This rail joins the base plate of an electric scissor lift to two steel rods on its left side. One rod only turns; the other also travels. Datum: the rail's inner upright face, at mid-length, on the plate.

- Both rods are 7.98 mm thick, cross the rail square to its length, and lie 14 mm above the plate.
- The turning rod is at y = -99 mm.
- The travelling rod works between y = -12 and +86 mm. In an overrun it must be free to -14 mm, and be stopped at +87.4 mm.
- It carries a 22 mm ball bearing, 7 mm wide, 4.35 to 11.35 mm outward of the datum face. The bearing needs a track.
- A clip on each rod stands 3.4 mm outward of the datum face.
- The plate has M4 screw places 14 mm outward, at y = ±111 mm.
- Load: up to 230 N down at the bearing; 60 N up at the turning rod, or 120 N down when the lift is low.
- Height 32 mm or less, as screw heads on the arms come down over the rail.
- Damp wiping. 1,000 a year.

The rods need an upright wall and the bearing needs a level track, so a stock angle does both jobs. I take 25 x 25 x 3 mm in aluminium 6063-T6, sawn to 240 mm. The 3 mm track puts the 22 mm bearing's axis at exactly 14 mm, and the 3 mm wall leaves 0.4 mm to the clips.

The turning rod gets an 8.1 mm hole, which holds it both up and down. The travelling rod gets a slot 8.8 mm wide, 0.4 mm clear on each side, so that the bearing carries the load and not the slot. One slot end stops the rod at 87.4 mm. The other lies 0.8 mm beyond its farthest travel.

With 230 N at y = -12 mm, between screws 222 mm apart, the moment is 12.6 N m. The slotted section has 344 mm³, so as one piece it sees 37 MPa. But the slot is 110 mm long, and the parts above and below it also bend singly. By stiffness the lower part takes 90 of the 103 N of shear beyond the bearing. Over half the slot, 55 mm, that is 4.95 N m on 69 mm³, or 72 MPa. With 4 MPa from the common bending, the slot's lower edge sees 76 MPa, under half of the 170 MPa at which 6063-T6 yields.

Hole and slot are cut in one set-up to keep them in line, then the rail is anodised.

The part in FreeCAD (millimetres):

```python
"""Left rail."""

import FreeCAD as App
import Part
from FreeCAD import Vector
from math import sqrt

PLATE_T = 2.66
BOLT_X = 112
BOLT_Y = 111
M4_CLEAR = 4.5
FOOT_H = 10
RAIL_L, RAIL_LEG, RAIL_T = 240, 25, 3
RAIL_X = 98  # from the lift's middle to the inner face of the upright leg, which is x = 0 here
SLOT_W = 8.8
ROD_D = 8
ROD_HOLE = 8.1
ROLLER_D = 22
ROD_H = RAIL_T + ROLLER_D / 2  # from the plate to the rod's axis
ARM_PITCH = 188
NUT_BAR_W = 30
PIVOT_Y = -99
CLOSED = 92
ROD_Z = FOOT_H + PLATE_T + ROD_H


def span(height):
    """Distance between the two rods at a height of the platform."""
    return sqrt(ARM_PITCH**2 - ((height + FOOT_H) / 2 - ROD_Z) ** 2)


CLOSED_Y = round(PIVOT_Y + span(CLOSED), 1)  # of the sliding rods
SCREW_OUT = 99
RING_AT = 160
RING_L = 9
SCREW_Y = PIVOT_Y - SCREW_OUT
RAISED_Y = SCREW_Y + RING_AT + RING_L + NUT_BAR_W / 2  # the travelling rod's farthest overrun, 1.7 past the upper switch
SLOT_SPARE = 0.8  # the slots run on past that, so a stalled motor doesn't bend the raised arms
SLOT_ENDS = (RAISED_Y - SLOT_SPARE + (SLOT_W - ROD_D) / 2, CLOSED_Y - (SLOT_W - ROD_D) / 2)
side = -1

profile = Part.makePolygon([
    Vector(x, -RAIL_L / 2, z)
    for x, z in [
        (0, 0),
        (side * RAIL_LEG, 0),
        (side * RAIL_LEG, RAIL_T),
        (side * RAIL_T, RAIL_T),
        (side * RAIL_T, RAIL_LEG),
        (0, RAIL_LEG),
        (0, 0),
    ]
])
angle = Part.Face(profile).extrude(Vector(0, RAIL_L, 0))

start, end = SLOT_ENDS
r = SLOT_W / 2
a = Vector(0, start, ROD_H - r)
b = Vector(0, end, ROD_H - r)
c = Vector(0, end, ROD_H + r)
d = Vector(0, start, ROD_H + r)
slot = Part.Wire([
    Part.LineSegment(a, b).toShape(),
    Part.Arc(b, Vector(0, end + r, ROD_H), c).toShape(),
    Part.LineSegment(c, d).toShape(),
    Part.Arc(d, Vector(0, start - r, ROD_H), a).toShape(),
])
angle = angle.cut(Part.Face(slot).extrude(Vector(side * RAIL_T, 0, 0)))

pivot_hole = Part.makeCylinder(ROD_HOLE / 2, RAIL_T, Vector(0, PIVOT_Y, ROD_H), Vector(side, 0, 0))
angle = angle.cut(pivot_hole)

for y in (-BOLT_Y, BOLT_Y):
    bolt_hole = Part.makeCylinder(M4_CLEAR / 2, RAIL_T, Vector(side * (BOLT_X - RAIL_X), y, 0))
    angle = angle.cut(bolt_hole)

result = angle
Part.show(result)
```
